When a car's suspension reaches the end of its travel, a foam bump stop hits the top of the damper tube. This part takes the hit and also holds the lower end of the rubber boot. Heights are from the tube's top.

- Tube: 52 mm diameter, top edge rounded 3 mm, open mouth 40 mm wide. A groove 6 mm wide and 0.5 mm deep is centred at -35 mm.
- Rod: 22 mm, moves through the middle
- Rod seal, in the tube's mouth: steel cover at -2 mm; the rubber on it rises to -1 mm within 34.4 mm diameter, and to -0.5 mm at the rod
- Foam: end face 43 mm wide, up to 9.7 kN
- Boot cuff: snaps over an edge of 70 mm diameter that lies between -42.5 and -44.5 mm
- Air must get in and out of the boot at every stroke.
- The part must not lift off when the boot pulls.
- Wet, salty air; 50,000 a year.

Hit and boot lie more than 40 mm apart, so one drawn cap does both jobs: a flat top on the tube and a flange at the foot. It is 2 mm HC260LA, a cold-forming steel that yields at 260 MPa or more, and is zinc plated against salt.

The wall has 0.1 mm of play round the tube, and the top corner follows the tube's 3 mm rounding, so the top lies flat on the rim. The rod passes a 24 mm hole. Once the cap is on, a bead is rolled into the tube's groove and holds it down.

The flange is 70 mm across for the cuff. Six notches, cut about 4.5 mm into its edge, let the boot breathe.

On the rim alone, the top would have no support inside the 40 mm mouth, and most of the foam presses there. 9.7 kN on a face of 24 to 43 mm diameter is 9.7 MPa. Even if the rim held the sheet's edge fast, it would bend at 0.058 x 9.7 x 20² x 6 / 2² = 338 MPa, and DC01, the plain drawing steel, yields at 280 MPa at most. Such a top is too weak and dishes toward the rod seal.

So the rod seal's designer is asked for a steel ring on the cover, 2 mm high, 35 mm inside and 39 mm outside. It stands level with the rim and carries the top, and ring and cover must bear up to 9.7 kN. The cap must not be made before the ring is settled: on the rim alone, HC260LA, which may yield at 260 MPa, is too weak as well. With the sheet's edge held fast at the ring, the stress is then 0.039 x 9.7 x 17.5² x 6 / 2² = 174 MPa; with the edge free to tilt, it would be 0.154 x 9.7 x 17.5² x 6 / 2² = 686 MPa at the hole. The outer 4 mm of the foam's face hold the edge down on ring and rim, with 9.7 x (4² / 2 + 4³ / (3 x 17.5)) = 89 N mm per mm of edge. That leaves (0.154 x 9.7 x 17.5² - 3.78 x 89) x 6 / 2² = 182 MPa at the hole. DC01 may yield at as little as 140 MPa, so the sheet is HC260LA. Whether HC260LA stands the draw and redraw, and whether the 2 mm sheet still dishes at 9.7 kN, is to be tested.

The model, in FreeCAD:

```python
"""Striker cap. z = 0 is its upper face, 2 mm above the tube's top; TUBE_TOP and CRIMP_Z count from the strut's foot."""

import math

import FreeCAD as App
import Part
from FreeCAD import Vector

TUBE_D = 52
TUBE_R = TUBE_D / 2
TUBE_TOP = 431
LIP_ROUND = 3
CAP_H, CAP_T, CAP_HOLE, CAP_PLAY, CAP_FLANGE, CAP_BEND, VENT_D, VENTS = 45.5, 2, 24, 0.2, 70, 3, 10, 6  # HC260LA; the top needs a ring under it, on the rod seal's cover
CRIMP_Z, CRIMP_W, CRIMP_DEEP = 396, 6, 0.5  # the groove that holds the cap


def strip(points, t, radius):
    """The section of a sheet that lies t thick to the right of a line with rounded bends."""
    points = [Vector(x, 0, z) for x, z in points]

    def across(d):
        return Vector(d.z, 0, -d.x).normalize() * t

    line, back = [], []
    for a, p, b, r in zip(points, points[1:], points[2:], radius):
        u, v = (p - a).normalize(), (b - p).normalize()
        half = u.getAngle(v) / 2
        start, end = p - u * (r * math.tan(half)), p + v * (r * math.tan(half))
        mid = p + (v - u).normalize() * (r / math.cos(half) - r)
        line.append((start, mid, end))
        back.append((end + across(v), mid + across(u + v), start + across(u)))

    first, last = points[0], points[-1]
    last_back = last + across(last - points[-2])
    first_back = first + across(points[1] - first)

    edges = []

    def side(here, bends, there):
        for start, mid, end in bends:
            edges.append(Part.LineSegment(here, start).toShape())
            edges.append(Part.Arc(start, mid, end).toShape())
            here = end
        edges.append(Part.LineSegment(here, there).toShape())

    side(first, line, last)
    edges.append(Part.LineSegment(last, last_back).toShape())
    side(last_back, back[::-1], first_back)
    edges.append(Part.LineSegment(first_back, first).toShape())
    return Part.Face(Part.Wire(edges))


def drawn(points, t, radius):
    return strip(points, t, radius).revolve(Vector(0, 0, 0), Vector(0, 0, 1), 360)


CAP_R, FLANGE_Z = TUBE_R + CAP_PLAY / 2 + CAP_T, CAP_T / 2 - CAP_H
CAP_LINE = [(CAP_HOLE / 2, 0), (CAP_R, 0), (CAP_R, FLANGE_Z), (CAP_FLANGE / 2, FLANGE_Z)]
CAP_BENDS = [LIP_ROUND + CAP_T, CAP_BEND]


def striker_cap(bead=()):
    """The flange snaps into the cuff of the boot, which breathes through the notches."""
    cap = drawn([*CAP_LINE[:2], *bead, *CAP_LINE[2:]], CAP_T, [CAP_BENDS[0], *[CAP_BEND] * (len(bead) + 1)])
    notch = Part.makeCylinder(VENT_D / 2, CAP_H + CAP_T, Vector(CAP_FLANGE / 2 + 0.5, 0, -(CAP_H + CAP_T)))
    notches = [notch.rotated(Vector(0, 0, 0), Vector(0, 0, 1), i * 360 / VENTS) for i in range(VENTS)]
    return cap.cut(notches)


z, floor = CRIMP_Z - TUBE_TOP - CAP_T, TUBE_R - CRIMP_DEEP + CAP_T

result = striker_cap([(CAP_R, z + CRIMP_W / 2), (floor, z + CRIMP_W / 6), (floor, z - CRIMP_W / 6), (CAP_R, z - CRIMP_W / 2)])
Part.show(result)
```
